A drone's folding leg is an aluminium tube, 16 mm outside and 14 mm inside, held in a forked knuckle. Your part goes into the tube's top, gives the screws something to bite and takes the leg's end stops.

All heights are below the leg's pivot. The knuckle's socket is 16.1 mm wide, with its floor at 6.15 mm. Its outer strap reaches to 28 mm, its inner one to 23 mm. M2.5 screws, 8 mm long, seat 10.5 mm from the leg's axis: through the outer strap at 12 and 23 mm, through the inner at 12 mm. The motor mount ends 6 mm below the pivot; your top face meets it when the leg swings 1.5° too far.

A landing pushes the tube up with 42 N. A knock at the foot bends the joint with 7.3 N m. 240 a year, used outdoors.

The tube's 1 mm wall is too thin to thread, so the plug is solid 6061-T6, turned from bar, then cross drilled and tapped M2.5.

A collar 16 mm across and 2 mm thick sits between the tube's end and the socket's floor. It passes the landing load straight into the knuckle, and its flat top is the face that meets the mount. A 0.4 mm chamfer leads it into the socket.

Below it the body is 13.75 mm across, a sliding fit in the tube, and 20 mm long. It ends at 28.15 mm, just past the longer strap, but a 0.5 mm chamfer leaves it its full width only down to 27.65 mm. So the tube is backed wherever a strap presses on it, except behind the last 0.35 mm of the longer one, which the tube's 1 mm wall bridges.

Both threads run right through, so the upper one takes a screw from each side. An 8 mm screw ends 2.5 mm from the axis: it has 4.4 mm of thread in the plug, and the two opposed tips stay 5 mm apart.

The model, in build123d:

```python
"""Leg plug."""

from build123d import *

LEAD_IN = 0.5
MOUNT_T = 12
FORK_R = MOUNT_T / 2
LEG_D = 16
LEG_WALL = 1
COLLAR_T = 2
LEG_GAP = 0.15
EDGE_BREAK = 0.4
LEG_SEAT = FORK_R + LEG_GAP
LEG_PLUG_D, LEG_PLUG_L = LEG_D - 2 * LEG_WALL - 0.25, 20
LEG_SCREWS = (-12, -23)
ON_BASE = (Align.CENTER, Align.CENTER, Align.MIN)


def facing(at, way):
    """A place whose z points along way."""
    return Plane(origin=at, z_dir=way).location


def bore(at, way, d, depth):
    with Locations(facing(at, way)):
        Cylinder(d / 2, depth, align=ON_BASE, mode=Mode.SUBTRACT)


def half_section(points):
    """The face that a turned piece is revolved from: points are (radius, z)."""
    with BuildSketch(Plane.XZ) as section:
        Polygon(*points, align=None)
    return section.sketch


top, under = -LEG_SEAT, -LEG_SEAT - COLLAR_T
end, r = under - LEG_PLUG_L, LEG_PLUG_D / 2
with BuildPart() as plug:
    revolve(half_section([(0, top), (LEG_D / 2, top), (LEG_D / 2, under), (r, under), (r, end + LEAD_IN), (r - LEAD_IN, end), (0, end)]), Axis.Z)
    chamfer(plug.faces().sort_by(Axis.Z)[-1].edges(), EDGE_BREAK)  # leads collar and tube into the knuckle
    for z in LEG_SCREWS:
        bore((-LEG_D, 0, z), (1, 0, 0), 2.5, 2 * LEG_D)

result = plug.part
```
